A pneumatic parallel gripper needs 600 housings a year, under 210 g, to hold its 7 bar cylinder and guide its jaws in coolant mist. Up from the cover plate's seam (z = 0, six M3 screws at x 0 and ±27, y ±12.5, two 3 mm dowels at x 18, y 12.5 and x -18, y -12.5), two steel jaws 15.9 wide and 18.95 high slide along x out of both ends, past a wiper held by a 30.6x26.9x1.2 mm plate with four M2.5 screws on 25.2x12.7 mm; an 8 mm rod on the z axis drives them from a piston for a 22.225 mm bore, whose underside runs from 23.3 to 33, under a 4.2 mm cap at 43.3 and its 24.6 mm retaining ring. The robot's plate at 49.25 has four M5 screws on 38.1x19.05 mm and two 5 mm dowels 38.1 apart, repeated on one side about z 20.7; M5 air fittings, an M5 breather for the jaw channel and 4 mm round magnetic switches must fit, and air must also be able to come through the robot's plate, by M4 ports at x ±9.5, y -12.9.

Cylinder, jaw channel and mounting holes must stay true to each other, so one block carries them all. I mill it from 7075-T6, since 600 a year does not pay for a casting die. The channel is 16 x 19.05 mm, which leaves the jaws 0.1 mm of play as cut. Hard anodising with PTFE makes its walls the bearing.

The cylinder steps from 23.8 through 22.8 to 22.225 mm by cones, so that no seal is pressed across the ring groove or the upper ports. Above the jaws the block narrows to a 46.5 mm neck. That saves about 53 g, without which it would pass the 210 g limit.

The two switch slots are 5.2 mm deep and still leave 3.5 mm of wall to the pressurised bore. At each end a pocket 2.6 mm deep takes the plate, and a further 1.2 mm takes the wiper's flange.

The model, in CadQuery:

```python
"""Body."""

from math import atan2, cos, degrees, hypot, radians, sin, tan
import cadquery as cq

INCH = 25.4
LENGTH, DEPTH, HEIGHT = 76.5, 35, 49.25
NECK = 46.5
BLEND_R, BLEND_Z = 9.5, 40  # blend from neck to shoulder, and the height of its centre
SLOPE = 15  # fall of the shoulder, degrees
CORNER = 2.7  # 45 degree corner at the shoulder's end
BEVEL = 1.6  # round neck and shoulders
EDGE, BASE_EDGE, SEAM_EDGE, LEAD = 0.5, 0.4, 0.25, 0.3
CHANNEL_W, CHANNEL_H = 16, 0.75 * INCH
BORE = 0.875 * INCH
FLOOR_Z = 23
CAP_BORE, CAP_MOUTH, CAP_SUNK = 15 / 16 * INCH, 24.4, 1.75
PORT_BORE, PORT_BORE_Z = 22.8, 39.55  # holds the cap's seal and the opening ports; the piston's seal passes it freely
CAP_T, CAP_LAND = 4.2, 0.8
SEAT_ANGLE = 30
RING_OD = 24.6
RING_GROOVE_W = 0.65
ROD_HOLE = 8.2  # clear of the rod, which is guided by a pin in the cover plate below and by the piston's wear band above
CAP_Z = HEIGHT - CAP_SUNK - CAP_T
SEAT_H, BORE_LEAD = ((wide - narrow) / 2 / tan(radians(SEAT_ANGLE)) for wide, narrow in ((CAP_BORE, PORT_BORE), (PORT_BORE, BORE)))
GROOVE_W = 2
ROD_GROOVE = 10.55
ROD_SEAL_Z = 21.05  # the rod's neck stays below the groove when the jaws are closed
SEAT_Z = CAP_Z + CAP_LAND + GROOVE_W  # foot of the cap's seat
DOWEL_D = 3
PRESS = 0.02
JAW_Z = CHANNEL_H / 2
JAW_HEAD = 23.9
NEST_GAP = 0.5
JAW_TAIL = NEST_GAP - JAW_HEAD
RECESS_W, RECESS_H, RECESS_DEPTH, RECESS_R = 31.2, 27.5, 2.6, 2.5
GLAND_RIM, GLAND_DEPTH, MOUTH_R = 2.4, 1.2, 1.2
END_SCREWS = [(u * 12.6, v * 6.35) for u in (-1, 1) for v in (-1, 1)]
GLAND_W, GLAND_H = CHANNEL_W + 2 * GLAND_RIM, CHANNEL_H + 2 * GLAND_RIM
COVER_ROW = 12.5
COVER_SCREWS = [(x, y) for x in (-27, 0, 27) for y in (-COVER_ROW, COVER_ROW)]
COVER_DOWELS = [(s * 18, s * COVER_ROW) for s in (1, -1)]
PATTERN_X, PATTERN_Y = 1.5 * INCH, 0.75 * INCH
FRONT_PATTERN_Z = HEIGHT - 1.125 * INCH
BASE_SCREWS = [(u * PATTERN_X / 2, v * PATTERN_Y / 2) for u in (-1, 1) for v in (-1, 1)]
BASE_DOWELS = [(u * PATTERN_X / 2, 0) for u in (-1, 1)]
FRONT_SCREWS = [(x, FRONT_PATTERN_Z + y) for x, y in BASE_SCREWS]
FRONT_DOWELS = [(x, FRONT_PATTERN_Z) for x, _ in BASE_DOWELS]
THROUGH_BOLTS = [(u * 1.875 * INCH / 2, INCH) for u in (-1, 1)]
PORT_X, BASE_PORT_Y = 0.375 * INCH, -12.9
OPEN_Z, CLOSE_Z = HEIGHT - 0.25 * INCH, HEIGHT - 24.5
ORIFICE_D, ORIFICE_DROPS = 1.5, (0.7, 1.3)  # below the port's centre, to pass under the cap and under the piston
FRONT_PORTS = [(PORT_X, OPEN_Z), (-PORT_X, CLOSE_Z)]
FRONT_ORIFICES = [(x, z - drop) for (x, z), drop in zip(FRONT_PORTS, ORIFICE_DROPS)]
BASE_PORTS = [(x, BASE_PORT_Y) for x, _ in FRONT_PORTS]
BACK_PORTS = [(0, 41.75), (0, 21.9)]  # the open pair; their core holes run into the cylinder above and below the piston
PURGE = (JAW_TAIL, 14)  # at the gap behind the back jaw's tail: the closed space between the jaws breathes through it
SENSOR_X, SENSOR_W, SENSOR_DEPTH = 10.15, 3.3, 5.2
SENSOR_Y = 14.6
SENSOR_SLOTS = [(s * SENSOR_X, SENSOR_Y) for s in (-1, 1)]
ARROW_GAP, ARROW_L, ARROW_BARB, ARROW_DEPTH = 0.55, 2.9, 1.3, 0.25
FRONT_ARROW_DROP, FRONT_ARROW_H = 7, 0.9
BASE_ARROW_Y, BASE_ARROW_H = -16.1, 0.65


class Drilling:
    def __init__(self, d, depth, mouth, core, drilled, pitch=0, point=140):
        self.d, self.depth, self.mouth = d, depth, mouth
        self.core, self.drilled = core, drilled
        self.pitch, self.point = pitch, point


BASE_THREAD = Drilling(5, 10, 5.7, 4.2, 12.5, 0.8)
FRONT_THREAD = Drilling(5, 7.4, 5.7, 4.2, 8.7, 0.8, 180)
DOWEL_HOLE = Drilling(5, 6.35, 5.6, 4.8, 7)
BOLT_HOLE = Drilling(6.75, DEPTH, 7.4, 6.75, DEPTH, 0, 180)
AIR_PORT = Drilling(5, 5.7, 5.9, 4.2, 7.5, 0.8, 180)  # the 4.5 of full thread of ISO 16030 and the tap's lead, depth
BASE_PORT_HOLES = [Drilling(4, depth, 4.9, 3.3, HEIGHT - z + 0.8, 0.7)  # down into the front ports; the short one is tapped through
                   for (_, z), depth in zip(FRONT_PORTS, (6, 4.4))]
FRONT_ORIFICE, PURGE_WAY = (Drilling(ORIFICE_D, n, 0, ORIFICE_D, n) for n in (14, 10))
SENSOR_HOLE = Drilling(4.2, HEIGHT, 0, 4.2, HEIGHT, 0, 180)
COVER_THREAD = Drilling(3, 7.8, 3.5, 2.5, 9.3, 0.5)
COVER_DOWEL_HOLE = Drilling(DOWEL_D - PRESS, 6, 3.6, 2.8, 7)
END_THREAD = Drilling(2.5, 4.5, 2.9, 2.05, 5.5, 0.45)
BASE = cq.Workplane("XY", origin=(0, 0, HEIGHT))
FRONT = cq.Workplane("XZ", origin=(0, -DEPTH / 2, 0))
BACK = cq.Workplane(cq.Plane((0, DEPTH / 2, 0), xDir=(-1, 0, 0), normal=(0, 1, 0)))
SEAM = cq.Workplane(cq.Plane((0, 0, 0), xDir=(1, 0, 0), normal=(0, 0, -1)))
ENDS = [cq.Workplane(cq.Plane((s * LENGTH / 2, 0, JAW_Z), xDir=(0, s, 0), normal=(s, 0, 0))) for s in (1, -1)]


def turned(*profile):
    """A solid of revolution about z through (radius, z) corners."""
    return cq.Workplane("XZ").polyline(list(dict.fromkeys(profile))).close().revolve(360, (0, 0, 0), (0, 1, 0))


def point_length(d, angle):
    return round(d / 2 / tan(radians(angle / 2)), 3)


def drilled(face, places, hole):
    """The metal that a hole takes away at each place on a face."""
    mouth = max(hole.mouth, hole.d)
    shape = turned((0, 0), (mouth / 2, 0), (hole.d / 2, (hole.d - mouth) / 2), (hole.d / 2, -hole.depth), (hole.core / 2, -hole.depth),
                   (hole.core / 2, -hole.drilled), (0, -hole.drilled - point_length(hole.core, hole.point))).val()
    return face.pushPoints(places).eachpoint(lambda loc: shape.moved(loc), True)


def countersunk(face, places, d, mouth):
    """A chamfer at the far end of a through hole."""
    shape = turned((0, 0), (mouth / 2, 0), (d / 2, (d - mouth) / 2), (0, (d - mouth) / 2)).val()
    return face.pushPoints(places).eachpoint(lambda loc: shape.moved(loc), True)


def blend_point(angle):
    """On the right shoulder's blend, so many degrees round from the neck."""
    return NECK / 2 + BLEND_R - BLEND_R * cos(radians(angle)), BLEND_Z - BLEND_R * sin(radians(angle))


def shoulder(past=0):
    """Corners of the right side from the base down: neck, blend, slope and corner, run on by past at both ends."""
    x, z = blend_point(90 - SLOPE)
    knee = z - (LENGTH / 2 - CORNER - x) * tan(radians(SLOPE))
    return [(NECK / 2, HEIGHT + past), blend_point(0), (x, z), (LENGTH / 2 - CORNER, knee), (LENGTH / 2 + past, knee - CORNER - past)]


def arrows(x, y, half):
    """(tail, barb, tip, barb) of the two arrows at a port: they point outward at the opening ports, which lie at +x."""
    tail, tip, back = (ARROW_GAP, ARROW_GAP + ARROW_L, -ARROW_BARB) if x > 0 else (ARROW_GAP + ARROW_L, ARROW_GAP, ARROW_BARB)
    return [[(x + s * tail, y), (x + s * (tip + back), y + half), (x + s * tip, y), (x + s * (tip + back), y - half)] for s in (-1, 1)]


FRONT_ARROWS = [arrow for x, z in FRONT_PORTS for arrow in arrows(x, z - FRONT_ARROW_DROP, FRONT_ARROW_H)]
BASE_ARROWS = [arrow for x, _ in BASE_PORTS for arrow in arrows(x, BASE_ARROW_Y, BASE_ARROW_H)]


def engraved(face, marks):
    """V-grooves for the three strokes of each arrow."""
    grooves = []
    for tail, barb, tip, other_barb in marks:
        for end in (tail, barb, other_barb):
            dx, dy = end[0] - tip[0], end[1] - tip[1]
            groove = (
                face.pushPoints([(tip[0] + dx / 2, tip[1] + dy / 2)])
                .slot2D(hypot(dx, dy) + 2 * ARROW_DEPTH, 2 * ARROW_DEPTH, degrees(atan2(dy, dx)))
                .extrude(-0.9 * ARROW_DEPTH, taper=45)
            )
            grooves.append(groove.val())
    return face.newObject(grooves)


def rounded(w, h, r):
    return cq.Sketch().rect(w, h).vertices().fillet(r)


def seal_pocket(end):
    """Across the seam: the recess for the end plate, the gland for the wiper and the chamfer at the channel's mouth."""
    recess_lead = end.placeSketch(rounded(RECESS_W + 2 * LEAD, RECESS_H + 2 * LEAD, RECESS_R + LEAD)).extrude(-LEAD, taper=45)
    recess = end.placeSketch(rounded(RECESS_W, RECESS_H, RECESS_R)).extrude(-RECESS_DEPTH)
    gland = end.placeSketch(rounded(GLAND_W, GLAND_H, RECESS_R)).extrude(-RECESS_DEPTH - GLAND_DEPTH)
    mouth = (
        end.workplane(offset=-RECESS_DEPTH - GLAND_DEPTH)
        .placeSketch(rounded(CHANNEL_W + 2 * LEAD, CHANNEL_H + 2 * LEAD, MOUTH_R + LEAD))
        .extrude(-LEAD, taper=45)
    )
    return recess.union(recess_lead).union(gland).union(mouth)


def make_body():
    past = 5
    top, start, tangent, knee, end = shoulder(past)

    # T outline, bevelled round neck and shoulders
    body = (
        cq.Workplane("XZ", origin=(0, DEPTH / 2, 0))
        .moveTo(0, top[1])
        .lineTo(*top)
        .lineTo(*start)
        .threePointArc(blend_point((90 - SLOPE) / 2), tangent)
        .lineTo(*knee)
        .lineTo(*end)
        .lineTo(end[0], 0)
        .lineTo(0, 0)
        .close()
        .extrude(DEPTH)
        .mirror("YZ", union=True)
    )
    body = body.faces("|Y").edges().filter(lambda e: end[1] < e.Center().z < top[1] - 1).chamfer(BEVEL)
    block = cq.Workplane().box(LENGTH, DEPTH, HEIGHT, centered=(True, True, False)).edges("|Z").chamfer(EDGE)
    body = body.intersect(block)
    body = body.faces(">Z").edges().chamfer(BASE_EDGE)
    body = body.faces("<Z").edges().chamfer(SEAM_EDGE)

    # Jaw channel
    y = CHANNEL_W / 2
    channel = (
        cq.Workplane("YZ", origin=(-LENGTH / 2, 0, 0))
        .polyline([(-y - LEAD, 0), (y + LEAD, 0), (y, LEAD), (y, CHANNEL_H), (-y, CHANNEL_H), (-y, LEAD)])
        .close()
        .extrude(LENGTH)
    )
    body = body.cut(channel)
    for face in ENDS:
        body = body.cut(seal_pocket(face))

    # Cylinder: mouth, ring groove, cap seat, port bore, lead-in, bore, rod hole and rod seal groove
    cap, port, rod, ring_z = CAP_BORE / 2, PORT_BORE / 2, ROD_HOLE / 2, HEIGHT - CAP_SUNK
    cylinder = turned((0, HEIGHT), (CAP_MOUTH / 2, HEIGHT), (cap, HEIGHT + cap - CAP_MOUTH / 2), (cap, SEAT_Z + SEAT_H), (port, SEAT_Z),
                      (port, PORT_BORE_Z), (BORE / 2, PORT_BORE_Z - BORE_LEAD), (BORE / 2, FLOOR_Z), (rod, FLOOR_Z),
                      (rod, CHANNEL_H + LEAD), (rod + LEAD, CHANNEL_H), (0, CHANNEL_H))
    ring_groove = cq.Workplane(origin=(0, 0, ring_z)).circle(RING_OD / 2).extrude(RING_GROOVE_W)
    rod_groove = cq.Workplane(origin=(0, 0, ROD_SEAL_Z - GROOVE_W / 2)).circle(ROD_GROOVE / 2).extrude(GROOVE_W)
    body = body.cut(cylinder).cut(ring_groove).cut(rod_groove)

    # Sensor slots
    slots = [(x, HEIGHT / 2) for x, _ in SENSOR_SLOTS]
    body = body.cut(BACK.pushPoints(slots).rect(SENSOR_W, HEIGHT + past).extrude(-SENSOR_DEPTH))
    body = body.cut(BACK.pushPoints(slots).rect(SENSOR_W + 2 * BASE_EDGE, HEIGHT + past).extrude(-BASE_EDGE, taper=45))
    body = body.cut(drilled(BASE, SENSOR_SLOTS, SENSOR_HOLE))

    # Mounting holes
    body = (
        body.cut(drilled(BASE, BASE_SCREWS, BASE_THREAD))
        .cut(drilled(BASE, BASE_DOWELS, DOWEL_HOLE))
        .cut(drilled(FRONT, FRONT_SCREWS, FRONT_THREAD))
        .cut(drilled(FRONT, FRONT_DOWELS, DOWEL_HOLE))
        .cut(drilled(FRONT, THROUGH_BOLTS, BOLT_HOLE))
        .cut(countersunk(BACK, THROUGH_BOLTS, BOLT_HOLE.d, BOLT_HOLE.mouth))
    )

    # Air ways
    for place, hole in zip(BASE_PORTS, BASE_PORT_HOLES):
        body = body.cut(drilled(BASE, [place], hole))
    body = (
        body.cut(drilled(FRONT, FRONT_PORTS, AIR_PORT))
        .cut(drilled(BACK, [*BACK_PORTS, PURGE], AIR_PORT))
        .cut(drilled(FRONT, FRONT_ORIFICES, FRONT_ORIFICE))
        .cut(drilled(BACK, [PURGE], PURGE_WAY))
    )

    # Holes for the cover plate and the end plates
    body = body.cut(drilled(SEAM, COVER_SCREWS, COVER_THREAD))
    body = body.cut(drilled(SEAM, [(x, -y) for x, y in COVER_DOWELS], COVER_DOWEL_HOLE))
    for face in ENDS:
        body = body.cut(drilled(face.workplane(offset=-RECESS_DEPTH), END_SCREWS, END_THREAD))

    return body.cut(engraved(FRONT, FRONT_ARROWS)).cut(engraved(BASE, BASE_ARROWS))


result = make_body()
```
